In a miniature linear guide this fixed inner member carries two rows of crossed rollers, 1.5 mm in diameter and 1.4 mm long, whose centres run 4.1 mm to each side of its middle and 2.5 mm above the flat floor that it sits on. Four M2 screws come up through that floor on the centre line, 12 and 22 mm each way from the middle, reaching 2.8 mm in; an M2 × 3 cap screw stands on top at the middle as the travel stop. The carriage around it leaves a tunnel 8.9 mm wide and 4.3 mm high, with a 0.46 mm thick roller cage on each side, and the floor is 52 mm long. Each roller presses with up to 12 N, the outer rollers reach 22 mm from the middle, and 300 guides are built yearly for clean-room air.

Small rollers on short contact lines need hard, accurate grooves that don't rust, so I choose 440C. The bar is milled and tapped soft, hardened along the vees, then ground on its seat and its four flanks.

The section is 7.5 × 4 mm. That leaves 0.7 mm beside the rail for the cage and 0.3 mm above it. Each side has a 90° vee, so rollers leaning either way find a flank. A slit 0.4 mm wide at the root lets the grinding wheel run out. The vees go through the full 52 mm, and their last millimetre opens by 5° a side, so tight rollers can roll in.

Five M2 holes lie on the centre line: four for the screws from below, one for the stop. At the stop the top is relieved to 2.6 mm for a depth of 0.8 mm. This clears the fillet under the screw's head, which can then seat flat.

The model, in FreeCAD:

```python
"""Rail."""

import math

import FreeCAD as App
import Part
from FreeCAD import Vector

LENGTH = 52
EDGE = 0.2  # broken edges
SIDES = (-1, 1)
M2 = 2
FLOOR_Z = 3
RACE_Z = 5.5
RAIL_W, RAIL_H = 7.5, 4
RAIL_SCREWS = [(0, y) for y in (-22, -12, 12, 22)]
RAIL_HOLES = sorted(RAIL_SCREWS + [(0, 0)])  # the middle one takes the stop screw
RACE_GAP = 0.7
RACE_X = (RAIL_W + RACE_GAP) / 2
ROLLER_D = 1.5
RELIEF_W, RELIEF_DEPTH = 0.4, 1.2  # slit at the root, its depth from the roller's middle
LEAD_IN_L, LEAD_IN_ANGLE = 1, 5  # every vee opens out at both ends, so that tight rollers roll in
STOP_RELIEF_D, STOP_RELIEF_DEPTH = 2.6, 0.8  # clears the fillet and the thread's run-out under the head


def raceways(z):
    """The section of both roller tracks, with the reliefs at their roots."""
    r = ROLLER_D / math.sqrt(2)
    w = RELIEF_W / 2
    outline = [
        (0, r), (w - r, w), (-RELIEF_DEPTH, w), (-RELIEF_DEPTH, -w), (w - r, -w),
        (0, -r), (r - w, -w), (RELIEF_DEPTH, -w), (RELIEF_DEPTH, w), (r - w, w),
        (0, r),
    ]
    faces = []
    for x in (-RACE_X, RACE_X):
        wire = Part.makePolygon([Vector(x + dx, 0, z + dz) for dx, dz in outline])
        faces.append(Part.Face(wire))
    return Part.makeCompound(faces)


def diamond(x, y, z, size):
    """A square that stands on its corner, across the rail."""
    r = size / math.sqrt(2)
    return Part.makePolygon([
        Vector(x + r, y, z),
        Vector(x, y, z + r),
        Vector(x - r, y, z),
        Vector(x, y, z - r),
        Vector(x + r, y, z),
    ])


def lead_ins(z, end):
    """The four flared mouths of the roller tracks."""
    flare = 2 * LEAD_IN_L * math.tan(math.radians(LEAD_IN_ANGLE))
    mouths = []
    for side in SIDES:
        for x in (-RACE_X, RACE_X):
            outer = diamond(x, side * end, z, ROLLER_D + flare)
            inner = diamond(x, side * (end - 2 * LEAD_IN_L), z, ROLLER_D - flare)
            mouths.append(Part.makeLoft([outer, inner], True, True))
    return mouths


rail = Part.makeBox(RAIL_W, LENGTH, RAIL_H, Vector(-RAIL_W / 2, -LENGTH / 2, 0))
rail = rail.makeChamfer(EDGE, [e for e in rail.Edges if e.CenterOfMass.z > RAIL_H - 0.001])

section = raceways(RACE_Z - FLOOR_Z).translated(Vector(0, -LENGTH / 2, 0))
rail = rail.cut(section.extrude(Vector(0, LENGTH, 0)))
for mouth in lead_ins(RACE_Z - FLOOR_Z, LENGTH / 2):
    rail = rail.cut(mouth)

for x, y in RAIL_HOLES:
    rail = rail.cut(Part.makeCylinder(M2 / 2, RAIL_H + 2, Vector(x, y, -1)))
rail = rail.cut(Part.makeCylinder(STOP_RELIEF_D / 2, STOP_RELIEF_DEPTH + 1, Vector(0, 0, RAIL_H - STOP_RELIEF_DEPTH)))

result = rail
Part.show(result)
```
